Please design the driven pulley of a robot's wrist pitch axis, 1,500 a year. Its reducer has a ratio of 100, but the axis needs 80 in all, so the belt stage has to speed up. The motor carries a 20-tooth HTD 3M pulley, and the belt is 4 mm wide.

The reducer's input shaft is 5 mm with a flat 0.5 mm deep. It ends 3.5 mm beyond its shoulder, with an M2.5 thread in the end. The shaft takes 0.12 N m at peak, in both directions, at up to 7,500 rpm.

Counting outward from the shoulder, the belt's middle is at 2.5 mm and the forearm's cover at 8.5 mm. The reducer's case is 1 mm behind the shoulder. The motor pulley guides the belt's inner edge only.

A total of 80 from a reducer of 100 means 0.8 at the belt, so 16 teeth against 20. The pitch diameter is then only 15.3 mm, and the question is whether the fixing still fits inside the teeth.

It does. An M2.5 button screw with an 8 mm washer needs a well 8.5 mm across, which leaves 1.7 mm under the tooth roots. The belt pulls just 0.12 / 0.0076 = 16 N.

The toothed part is 5 mm wide. The single flange, 18.1 mm across, is on the outer face: the motor pulley already guards the inner edge, and there is only 1 mm to the reducer. Screw and washer are sunk flush, so the pulley ends 6 mm from the shoulder, 2.5 mm inside the cover.

It is turned from 6061-T6, the grooves are milled and the D bore is broached.

The part in FreeCAD (millimetres):

```python
"""J5 pulley. The face on the shaft's shoulder lies at z = 5, and outward is -z: the flange ends at z = -1."""

import math
import FreeCAD as App
import Part
from FreeCAD import Vector

BUTTON_HEAD = (4.7, 1.4)
WIDE_WASHER = (2.7, 8, 0.8)  # DIN 9021: bore, outside, thickness
BELT_PITCH = 3
BELT_CORD = 0.38
GROOVE_ROOT, GROOVE_DEPTH, GROOVE_FLARE, GROOVE_TIP = 0.91, 1.28, 12, 0.3  # HTD 3M: radius, depth, degrees a flank, tip radius
PULLEY_FLANGE = 1
PULLEY_RIM = 1.8
SHAFT_FLAT = 0.5

# For HTD 3M belts: teeth from z = 0 up, one flange below, which on a driven pulley faces the other way than the motor's.
# On a solid shaft it has a D bore, and a sunk end screw clamps it against the shaft's shoulder.
teeth, bore, width = 16, 5, 5
pitch_r = teeth * BELT_PITCH / math.tau
r = round(pitch_r - BELT_CORD, 2)
web = width + PULLEY_FLANGE - WIDE_WASHER[2] - BUTTON_HEAD[1]  # from the shoulder to the end screw's washer


def polar(r, angle):
    return Vector(r * math.cos(math.radians(angle)), r * math.sin(math.radians(angle)), 0)


def pulley_teeth():
    """The toothed section: round grooves with flared flanks and rounded tips."""
    centre = Vector(r - GROOVE_DEPTH + GROOVE_ROOT, 0, 0)
    along, normal = polar(1, GROOVE_FLARE), polar(1, GROOVE_FLARE + 90)

    # centre of the tip's rounding, which touches the flank and the outside
    off = centre.dot(normal) + GROOVE_ROOT + GROOVE_TIP
    tip = normal * off + along * math.sqrt((r - GROOVE_TIP) ** 2 - off**2)
    outward = tip * (1 / tip.Length)
    middle = outward - normal
    middle.normalize()

    root_end = centre + normal * GROOVE_ROOT
    flank_end = tip - normal * GROOVE_TIP
    tip_middle = tip + middle * GROOVE_TIP
    tip_end = outward * r
    root = centre - Vector(GROOVE_ROOT, 0, 0)

    step = 360 / teeth
    edges = []
    for k in range(teeth):
        turn = App.Rotation(Vector(0, 0, 1), k * step)
        following = App.Rotation(Vector(0, 0, 1), (k + 1) % teeth * step)

        def upper(point):
            return turn.multVec(point)

        def lower(point, rotation=turn):
            return rotation.multVec(Vector(point.x, -point.y, 0))

        edges += [
            Part.Arc(lower(tip_end), lower(tip_middle), lower(flank_end)).toShape(),
            Part.LineSegment(lower(flank_end), lower(root_end)).toShape(),
            Part.Arc(lower(root_end), upper(root), upper(root_end)).toShape(),
            Part.LineSegment(upper(root_end), upper(flank_end)).toShape(),
            Part.Arc(upper(flank_end), upper(tip_middle), upper(tip_end)).toShape(),
            Part.Arc(upper(tip_end), polar(r, (k + 0.5) * step), lower(tip_end, following)).toShape(),
        ]
    return Part.Face(Part.Wire(edges))


def d_bore(d, length):
    flat = Part.makeBox(d, 2 * d, length, Vector(d / 2 - SHAFT_FLAT, -d, 0))
    return Part.makeCylinder(d / 2, length).cut(flat)


flange = Part.makeCylinder(r + PULLEY_RIM, PULLEY_FLANGE, Vector(0, 0, -PULLEY_FLANGE))
wheel = flange.fuse(pulley_teeth().extrude(Vector(0, 0, width)))

floor = width - web
well = Part.makeCylinder((WIDE_WASHER[1] + 0.5) / 2, floor + PULLEY_FLANGE, Vector(0, 0, -PULLEY_FLANGE))
wheel = wheel.cut(well).cut(d_bore(bore, 2 * width))

result = wheel.removeSplitter()
Part.show(result)
```
